- Four of these a station, 400 a year: carrying handles on the lids of control cabinets, two a lid.
- Each stands across a lid 230 mm wide. M4 screws come up through the lid 188 apart and reach 6.5 above it.
- A cabinet weighs 22 kg. Someone may lift it by one handle, so allow 220 N, spread over a hand 80 wide.
- Room for a gloved hand underneath.
- Handled daily with damp hands; scratches must not rust.

Bare stainless rod needs no coating that a hand could wear off. I bend 8 mm rod of grade 304 into a bow with legs 188 apart.

For a bar resting freely on its legs, the hand's load gives 220 / 2 × (94 − 20) = 8,140 N mm. An 8 mm rod has a section modulus of 50 mm³, so the stress is 162 MPa; the stiff corners lower it. A 6 mm rod would see 384 MPa and bend.

The bow is 56 high, which leaves 48 mm under the bar for a glove. The corners have a centreline radius of 14. The ends are tapped M4, 9 deep, more than the screws reach, and 2 mm of metal remains round the thread.

The part in CadQuery (millimetres):

```python
"""Cabinet handle."""

import cadquery as cq

PITCH = {2: 0.4, 2.5: 0.45, 3: 0.5, 4: 0.7, 5: 0.8, 6: 1, 8: 1.25, 10: 1.5, 12: 1.75, 16: 2}  # ISO 261 coarse
HANDLE_W = 196
HANDLE_H = 56
HANDLE_D = 8
HANDLE_R = 14
HANDLE_THREAD = 9


def drill_depth(size, thread):
    return thread + 1.6 * PITCH[size]


def tapped(body, size, depth, spots):
    """Blind threads, with the tap drill's run-on."""
    body = body.pushPoints(spots).circle(size / 2).cutBlind(depth)
    return body.pushPoints(spots).circle((size - PITCH[size]) / 2).cutBlind(drill_depth(size, depth))


x, z = (HANDLE_W - HANDLE_D) / 2, HANDLE_H - HANDLE_D / 2
path = (
    cq.Workplane("XZ")
    .moveTo(-x, 0)
    .lineTo(-x, z - HANDLE_R)
    .tangentArcPoint((HANDLE_R, HANDLE_R))
    .lineTo(x - HANDLE_R, z)
    .tangentArcPoint((HANDLE_R, -HANDLE_R))
    .lineTo(x, 0)
    .wire()
)
part = cq.Workplane("XY").moveTo(-x, 0).circle(HANDLE_D / 2).sweep(path)
part = tapped(part, 4, HANDLE_THREAD, [(-x, 0), (x, 0)])

result = part
```
